Each front wheel of a powered wheelchair has a coil spring that goes in slack and is then tightened by a screw. A small part between screw and spring is wanted.

Datum: the spring's upper end at its working length, on its axis.

- The spring is 24 mm outside, of 4 mm wire, so its bore is 16 mm. Its rate is 40 N/mm.
- A fixed support lies 10 mm above the datum. An M8 screw comes down through it on the same axis. Fully tightened, its tip is 12 mm below the support.
- From slack, the screw must shorten the spring by 6 mm.
- The highest force is 740 N. The spring's lower end swings by 10° as the wheel moves, and neither spring nor screw may slip off.
- It sits in the wheel's spray.
- 100 a year, two to a chair.

The part has to centre two things on one axis, so it is round, and I turn it from S235 bar. Zinc keeps off the rust.

Its rim is 24 mm across, like the spring, and covers the whole end coil. Of the 10 mm below the support, the screw needs 6 mm for its stroke. That leaves 4 mm for the rim.

A 15.5 mm spigot reaches 10 mm into the spring's 16 mm bore. It spans two and a half wires, so the coil cannot walk off as the lower end swings.

The screw's tip ends 12 mm below the support and the rim's top lies 6 mm below it. A pocket 6 mm deep therefore brings the tip to its floor just as the screw is tight. At 8.2 mm wide it holds the M8 tip in the middle, and 8 mm of steel remain beneath.

CAD program (CadQuery, mm):

```python
"""Spring cap. The origin is the middle of the rim's top, 4 mm above the spring's upper end; +z points down into the spring."""

import cadquery as cq

LEAD_IN = 0.5
SPRING_CAP = [(24, 4), (15.5, 10)]  # (diameter, length)
CAP_POCKET = (8.2, 6)

(rim_d, rim_length), (plug_d, plug_length) = SPRING_CAP

cap = (
    cq.Workplane("XY")
    .circle(rim_d / 2)
    .extrude(rim_length)
    .edges("%CIRCLE")
    .chamfer(LEAD_IN)
    .faces(">Z")
    .workplane(origin=(0, 0, 0))
    .circle(plug_d / 2)
    .extrude(plug_length)
    .faces(">Z")
    .edges()
    .chamfer(LEAD_IN)
    .faces("<Z")
    .workplane(origin=(0, 0, 0))
    .circle(CAP_POCKET[0] / 2)
    .cutBlind(-CAP_POCKET[1])
)

result = cap
```
